Each side plate of the jack carries a fixed pivot for a levelling link. Please design that pivot.

Take the plate's inner face as datum and measure inward. The plate is 5 mm S355 with a 22 mm hole. A 6 mm doubler on its inner face has a 24 mm hole on the same axis. The link is 10 mm thick with a 16 mm eye, and runs from 8 to 18 mm inside the datum. It must swing freely, and come off for repair. The arm's pivot tube, 40 mm across, lies beside the stud with its axis 34.1 mm away, and the arm's cheek is 30 mm inside the datum.

The link pushes or pulls with up to 20 kN. The plate is powder coated after its fittings are on. Quantity: 100,000 a year.

This is a short cantilever that must become part of the plate, so it is turned from S355 bar, which welds well. A 21.8 mm shank fills the plate's hole and stands 0.8 mm proud outside, with a chamfer for the weld.

A 23.8 mm collar passes through the doubler and seats on the plate, which sets the stud's depth. It ends 7.7 mm inside the datum and holds the link off the doubler. Its radius also clears the pivot tube by about 2 mm.

The journal is 15.85 mm in diameter. The link's force acts 5.3 mm from the collar, so bending is 20 kN × 5.3 mm / 391 mm³, or about 270 MPa, under the steel's yield. A groove for a standard 16 mm circlip leaves the link 0.3 mm of play on each side, and once the plate is off the jack, the link comes off with the clip.

The journal has no room for paint. A usual powder coat of 0.06 to 0.1 mm would add 0.12 to 0.2 mm to its diameter, against 0.15 mm of play in the link's eye, and would clog the groove. So a silicone cap, at least 13.4 mm deep inside, covers the stud from its tip to the collar while the plate is coated and baked. Outside the cap's rim the collar's face does take powder, but that uses only 0.1 mm of the link's 0.3 mm of play there. The journal stays bare steel, so it is greased before the link goes on.

CAD program (FreeCAD, mm):

```python
"""Link stud. z = 0 is the jack's middle: the plate's inner face lies at z = -60, and +z points inward."""

import FreeCAD as App
import Part
from FreeCAD import Vector

PLAY = 0.2
PIN_PLAY = 0.15  # no room for powder: a cap covers the stud from tip to collar during coating
GAP = 0.6  # side play between welded pieces
HALF = 60  # to a plate's inner face
PLATE_T = 5
OUTSIDE = HALF + PLATE_T
STUD_D = 22
STUD_COLLAR = 24
ARM_HALF, CHEEK_T = 22, 8
ARM_OUT = ARM_HALF + CHEEK_T
LINK_PIN_D = 16
CARRIER_T = 8
CARRIER_HALF = ARM_OUT + GAP
CARRIER_OUT = CARRIER_HALF + CARRIER_T
LINK_T = 10
LINK_WASHER = (16, 24, 3)
LINK_IN = CARRIER_OUT + LINK_WASHER[2] + 2 * PLAY
CIRCLIPS = {16: (15.2, 1.1, 1, 2.2, 3.7, 1.7), 32: (30.3, 1.6, 1.5, 3.6, 5.2, 2.6)}
CLIP_PLAY = 0.3  # between a circlip and what it holds


def groove(outer, floor, span):
    return [(outer / 2, span[0]), (floor / 2, span[0]), (floor / 2, span[1]), (outer / 2, span[1])]


def clip_end(d, z):
    """A pin's end, with a circlip groove that starts at z."""
    floor, width, *_, land = CIRCLIPS[d]
    r, end = (d - PIN_PLAY) / 2, z + width + land
    return groove(2 * r, floor, (z, z + width)) + [(r, end - 0.5), (r - 0.5, end), (0, end)]


STUD_FACE = LINK_IN + LINK_T + CLIP_PLAY  # the collar seats on the plate, and keeps the link off the doubler
STUD_PROFILE = [(0, -OUTSIDE - 0.8), ((STUD_D - PLAY) / 2 - 0.8, -OUTSIDE - 0.8), ((STUD_D - PLAY) / 2, -OUTSIDE), ((STUD_D - PLAY) / 2, -HALF),
                ((STUD_COLLAR - PLAY) / 2, -HALF), ((STUD_COLLAR - PLAY) / 2, -STUD_FACE), ((LINK_PIN_D - PIN_PLAY) / 2, -STUD_FACE), *clip_end(LINK_PIN_D, CLIP_PLAY - LINK_IN)]

points = [Vector(x, 0, z) for x, z in STUD_PROFILE]
profile = Part.Face(Part.makePolygon(points + points[:1]))
result = profile.revolve(Vector(0, 0, 0), Vector(0, 0, 1), 360)
Part.show(result)
```
